A nylon hand grip must be joined to the aluminium forearm of a control arm so firmly that 50 N at the thumb, 87 mm beyond the seam, does no harm. With z = 0 at the seam and the grip on the +z side, the grip's root has a 14.3 mm central hole and four M2 inserts at 13 mm radius, at 0, 90, 180 and 270 degrees; the forearm is a sleeve with a 34.8 mm bore, in which screw heads begin at z = -19.8 and a wire lead needs a slack turn in front of them. Two M2 x 6 countersunk screws come in through the 39 mm sleeve at z = -7.5, at 140 and 220 degrees, and the lead passes the middle in a grommet for a 6 mm hole in a 0.8 mm panel. The place is dry, and 150 are needed a year.

Nylon alone would give a loose fit and weak side threads, so the joint is a metal cup: it is screwed to the grip's root and slides into the sleeve. I turn it from 6061-T6, with the fit and the small pilot cut in one chucking, and hollow it on the mill.

The cup is 34.76 mm across and 15 mm long. Its 0.04 mm of play could let the thumb end move 0.04 / 15 × 102 = 0.27 mm before the screws hold it. The length also leaves room for the lead's slack turn.

The 2 mm end plate takes the four root screws. With the grip prising about the cup's rim, 4.35 N·m pulls the worst insert with about 85 N.

The wall is only 1.2 mm, so two 6 mm bosses inside give the side screws 3.5 mm of metal thread. A 14 mm pilot centres the grip, and a recess behind it leaves the 0.8 mm web for the grommet.

The model, in CadQuery:

```python
"""Grip spigot."""

import math
import cadquery as cq

SEAM = 0.2  # edge break at the seams
LEAD = 0.3  # lead-in of seats and pilots
SPIGOT_PLAY = 0.04  # of the cup in the sleeve's bore
M2 = 2
M2_CLEAR = 2.4
SLEEVE_BORE = 34.8
GRIP_SCREW_ANGLES = (140, 220)
GRIP_SCREW_BACK = 7.5
SPIGOT_LENGTH, SPIGOT_BORE, SPIGOT_PLATE = 15, 32.4, 2
SPIGOT_BOSS, SPIGOT_BOSS_RADIUS, SPIGOT_BLEND = 6, 16.9, 2.1  # round the two threads
SPIGOT_PILOT, SPIGOT_PILOT_HEIGHT, SPIGOT_RECESS = 14, 1, 10
ROOT_SCREW_RADIUS, ROOT_SCREW_ANGLES = 13, (0, 90, 180, 270)  # 50 N at the joystick pull one insert with 85 N at most
BOARD_HOLE = 6
ANGLE_THICK = 0.8


def polar(radius, angle):
    return radius * math.cos(math.radians(angle)), radius * math.sin(math.radians(angle))


def ring_of(radius, angles):
    return [polar(radius, a) for a in angles]


SPIGOT = SLEEVE_BORE - SPIGOT_PLAY
SPIGOT_SECTION = [
    (BOARD_HOLE / 2, -SPIGOT_LENGTH),
    (SPIGOT / 2 - 0.5, -SPIGOT_LENGTH), (SPIGOT / 2, -SPIGOT_LENGTH + 0.5),
    (SPIGOT / 2, -SEAM), (SPIGOT / 2 - SEAM, 0),
    (SPIGOT_PILOT / 2, 0),
    (SPIGOT_PILOT / 2, SPIGOT_PILOT_HEIGHT - LEAD), (SPIGOT_PILOT / 2 - LEAD, SPIGOT_PILOT_HEIGHT),
    (BOARD_HOLE / 2, SPIGOT_PILOT_HEIGHT),
]
SPIGOT_WEB = SPIGOT_PILOT_HEIGHT - ANGLE_THICK
ROOT_SCREWS = ring_of(ROOT_SCREW_RADIUS, ROOT_SCREW_ANGLES)
SPIGOT_THREADS = [
    cq.Plane(origin=(*polar(SPIGOT / 2, a), -GRIP_SCREW_BACK), xDir=(0, 0, 1), normal=(*polar(1, a), 0))
    for a in GRIP_SCREW_ANGLES
]


def spigot_pocket():
    depth = SPIGOT_LENGTH - SPIGOT_PLATE
    floor = cq.Workplane("XY", origin=(0, 0, -SPIGOT_LENGTH))
    bosses = floor.pushPoints(ring_of(SPIGOT_BOSS_RADIUS, GRIP_SCREW_ANGLES)).circle(SPIGOT_BOSS / 2).extrude(depth)
    return (
        floor.circle(SPIGOT_BORE / 2).extrude(depth)
        .cut(bosses)
        .edges("|Z")
        .filter(lambda e: e.Center().x < 0 and abs(math.hypot(e.Center().x, e.Center().y) - SPIGOT_BORE / 2) < 0.01)
        .fillet(SPIGOT_BLEND)
    )


spigot = (
    cq.Workplane("XZ")
    .polyline(SPIGOT_SECTION).close()
    .revolve(360, (0, 0), (0, 1))
    .cut(spigot_pocket())
    .cut(cq.Workplane("XY", origin=(0, 0, SPIGOT_WEB)).circle(SPIGOT_RECESS / 2).extrude(-SPIGOT_LENGTH))
)
root_holes = (
    cq.Workplane("XY", origin=(0, 0, SPIGOT_PILOT_HEIGHT))
    .pushPoints(ROOT_SCREWS)
    .circle(M2_CLEAR / 2)
    .extrude(-2 * SPIGOT_LENGTH)
)
spigot = spigot.cut(root_holes)
for thread in SPIGOT_THREADS:
    spigot = spigot.cut(cq.Workplane(thread).circle(M2 / 2).extrude(-SPIGOT_BOSS))

result = spigot
```
